If the base axis of a robot arm runs past its end, this piece on the turning shoulder hits a fixed post and ends the movement.

Heights are from the floor, radii from the vertical axis.

- Shoulder: a vertical slot 20 mm wide, floor at radius 128, side walls from height 298 upward; top of the shoulder at 347. Two M6 threads at heights 320 and 337. Nothing supports the piece below 298.
- Post: axis at radius 157, with a 32 mm buffer from height 240 to 258. The block under it ends at 232.
- Base: its fixed neck, out to radius 135, ends at 236 all round, under the piece's path.
- The axis must be free to turn 170° each way from the position opposite the post.
- The drive's peak, 2,450 N m, may press on the stop without leaving a set.
- A crash brings 1,300 J. The piece may be lost, but no more than about 42 kN may reach its neighbours.
- 400 a year, plus spares.

The crash energy has to go somewhere, so this bar is made to bend. Soft C45 stretches without breaking, and a milled bar is a cheap spare.

It is 108 mm long, 33 mm deep and 19.8 mm wide. The upper 48 mm sit in the slot, whose walls take the side force. The free end reaches down to 238, past the buffer, 6 mm clear of the block and 2 mm clear of the neck.

At about 600 MPa the root bends under 600 × 33 × 19.8² / 4 = 1,940 N m. With the hit 49 mm below the slot that is 40 kN, and 1,300 J bend it by 0.67 rad, or 38°.

The drive alone presses with 2,450 / 0.157 = 15.6 kN. That gives 15,600 × 49 / 2,156 = 355 MPa at the root, so the bar stock must be ordered with a yield point above this. Normalised C45 this thick is only sure of 305 MPa, so each batch needs a certificate that shows more than 355 MPa, and a tensile strength of 630 MPa at most, which keeps a crash to 630 × 33 × 19.8² / 4 / 49 = 42 kN. Quenched and tempered stock won't do: it can reach 800 MPa, and would then pass on 800 × 33 × 19.8² / 4 / 49 = 53 kN in a crash.

Half the bar and half the buffer add up to 25.9 mm, so contact comes at 170.5°. The two M6 heads are sunk 7 mm.

The model, in CadQuery:

```python
"""Stop dog. x points up, from height 292; z points outward, from the slot's floor at radius 128; y runs across the slot."""

import cadquery as cq

CLEAR = {3: 3.4, 4: 4.5, 5: 5.5, 6: 6.6, 8: 9, 10: 11, 12: 13.5}

DOG_SLOT = 20
DOG_SINK = 7
DOG, DOG_BOLTS = (108, DOG_SLOT - 0.2, 33), [(28, 0), (45, 0)]
BLOCK_EDGE = 1.5
BLOCK_R = 4

result = (
    cq.Workplane("XY")
    .box(*DOG, centered=(True, True, False))
    .edges("|Z")
    .fillet(BLOCK_R)
    .faces(">Z")
    .edges()
    .chamfer(BLOCK_EDGE)
    .faces(">Z")
    .workplane(origin=(0, 0, DOG[2]))
    .pushPoints(DOG_BOLTS)
    .cboreHole(CLEAR[6], 11, DOG_SINK)
)
```
